- Pumps gas downward: its blades run between fixed vane rows, then a plain drum runs in a grooved sleeve.
- 30,000 rpm, clockwise from above, up to 120 °C, in process gas.
- Datum: the steel shaft's upper end face, Ø39.8, with a socket Ø16 × 7 and six M6 on Ø28 at 5°, 60°, 120°, 180°, 240° and 300°.
- Vane rows, each in two halves (underside / height / inner radius / radius where vanes begin): +8/10/54/57; −12 and −32/8/63/66; −45, −58, −71 and −84/5/77/81.
- Bore round the blades: Ø218. Free height above: +50.
- Grooved sleeve: Ø161.2, from −93 to −161.
- A fixed column stands inside: a Ø130 foot with screws up to −133, then Ø100 up to −17, narrowing to Ø76 at −5, with a retainer up to −2.
- It must be balanced on its shaft, whose thrust disc at −178 has the second plane of balance screws, and come off for washing.
- 400 a year.

At 30,000 rpm a Ø160 drum sees 2,810 × 251² = 177 MPa as a free ring, before the blades pull on it. That calls for 7075-T6. The rotor is turned, milled on five axes in one piece and nickel plated against process gas.

Eight rows run above, between and below the seven vane rows with 1 mm gaps: one 20 mm high, two of 10 and five of 6. Tips at Ø216 leave 1 mm to the bore. The top row has 21 blades, leaning 42° at the root and 34° at the tip; the lowest have 35 at 24° to 18°. Top blades thin from 2.2 to 1.2 mm outward, which unloads their roots.

Below them the drum has a 6 mm wall and 0.6 mm to the sleeve.

A Ø16.02 boss centres in the shaft's socket. Aluminium expands more than steel, so heat tightens the fit. The offset screw hole allows one position only. Six M4 holes take balance screws, and a central thread jacks the rotor off.

The part in CadQuery (millimetres):

```python
"""Rotor. Heights count from the floor under the pump; the shaft's end face, the brief's datum, lies at z = 241."""

from math import cos, radians, sin, tan
import cadquery as cq

METRIC = {3: (0.5, 5.5, 2.5, 3.4), 4: (0.7, 7, 3, 4.5), 5: (0.8, 8.5, 4, 5.5), 6: (1, 10, 5, 6.6), 8: (1.25, 13, 6, 9)}
edge = 0.8
shrink = 0.01
rotor_z, tip_r, hub_recess_r, first_blade = 280, 108, 25.5, 5
intake_row = (20, 57, 21, 42, 34, 2.2, 1.2)
middle_row, lower_row = (10, 66, 27, 34, 24, 1.8, 1.2), (6, 80, 35, 24, 18, 1.4, 1)
intake_vanes, middle_vanes = (10, 57, 20, 12.5, 2), (8, 66, 22, 11.5, 2)
lower_vanes = (5, 80, 32, 20)
rotor_rows = [intake_row] + 2 * [middle_row] + 5 * [lower_row]
stator_rows = [intake_vanes] + 2 * [middle_vanes] + 4 * [lower_vanes]
blade_gap = 1
inner_rim = 3
row_z = [rotor_z - sum(r[0] + s[0] + 2 * blade_gap for r, s in zip(rotor_rows[:k], stator_rows)) - row[0]
         for k, row in enumerate(rotor_rows)]
stator_z = [z - blade_gap - row[0] for z, row in zip(row_z, stator_rows)]
hub_floor_z = 253
hub_seat_z = 241
boss_r, boss_h, jack_d = 8, 6, 8  # the boss centres inside the shaft, so speed and heat tighten it; a screw through it jacks the rotor off
rotor_screw_r, rotor_screw_angles = 14, (5, 60, 120, 180, 240, 300)  # one is offset, so the rotor only goes back on as it was balanced
hub_trim = (22, 6, 30)
trim_d = 4
trim_depth = 6.5
skirt_r, skirt_wall, skirt_z = 80, 6, 80
column_r = 50


def polar(r, angle):
    return (r * cos(radians(angle)), r * sin(radians(angle)))


def around(body, pattern, z):
    radius, count, start = pattern
    return (
        cq.Workplane("XY", origin=(0, 0, z))
        .polarArray(radius, start, 360, count)
        .eachpoint(lambda place: body.val().moved(place), True)
    )


def turned(section):
    return cq.Workplane("XZ").polyline(section).close().revolve(360, (0, 0, 0), (0, 1, 0))


def ring(inner, outer, height, z=0):
    return turned([(inner, z), (outer, z), (outer, z + height), (inner, z + height)])


def tapped(d, depth):
    """The room of a blind tapped hole below z = 0, drilled three pitches past its thread."""
    pitch = METRIC[d][0]
    core, drilled = (d - pitch) / 2, depth + 3 * pitch
    return turned([(0, 0), (d / 2, 0), (d / 2, -depth), (core, -depth), (core, -drilled), (0, -drilled - core * tan(radians(20)))])


def blade(row):
    """One twisted rotor blade on z = 0, along x; its upper edge leads, clockwise from above."""
    height, root, _, root_angle, tip_angle, root_t, tip_t = row
    sections = []
    for x, angle, thick in ((root - 4, root_angle, root_t), (tip_r + 1, tip_angle, tip_t)):
        run, land = height / 2 / tan(radians(angle)), thick / 2 / sin(radians(angle))
        corners = [(run - land, 0), (run + land, 0), (land - run, height), (-run - land, height)]
        sections.append(cq.Wire.makePolygon([cq.Vector(x, y, z) for y, z in corners], close=True))
    body = cq.Workplane(obj=cq.Solid.makeLoft(sections, True))
    return body.intersect(ring(root - 1, tip_r, height + 2, -1).rotate((0, 0, 0), (0, 0, 1), 180))


boss_z = hub_seat_z - boss_h
bell_inside = [(skirt_r - skirt_wall, skirt_z), (skirt_r - skirt_wall, row_z[-1] - 10), (skirt_r - 14, row_z[-1]),
               (skirt_r - 14, row_z[5]), (column_r + 2, row_z[3]), (column_r + 2, hub_seat_z - 12), (column_r - 10, hub_seat_z),
               (boss_r + shrink, hub_seat_z), (boss_r + shrink, boss_z), (jack_d / 2, boss_z), (jack_d / 2, hub_floor_z)]
hub_recess = [(hub_recess_r, hub_floor_z), (hub_recess_r, rotor_z - edge), (hub_recess_r + edge, rotor_z)]
rotor_grooves = [(row[1] - inner_rim - blade_gap, z - blade_gap, z + row[0] + blade_gap) for row, z in zip(stator_rows, stator_z)]

drum = [(intake_row[1], rotor_z)]
for (r, low, high), above, below in zip(rotor_grooves, rotor_rows, rotor_rows[1:]):
    drum += [(above[1], high), (r, high), (r, low), (below[1], low)]

rotor = (
    turned(bell_inside + hub_recess + drum + [(skirt_r, skirt_z)])
    .copyWorkplane(cq.Workplane("XY", origin=(0, 0, hub_floor_z)))
    .pushPoints([polar(rotor_screw_r, angle) for angle in rotor_screw_angles])
    .hole(METRIC[6][3])
)
rotor = rotor.cut(around(tapped(trim_d, trim_depth), hub_trim, hub_floor_z))
blades = [one for row, z in zip(rotor_rows, row_z) for one in around(blade(row), (0, row[2], first_blade), z).vals()]
rotor = rotor.union(cq.Workplane("XY").newObject(blades))

result = rotor
```
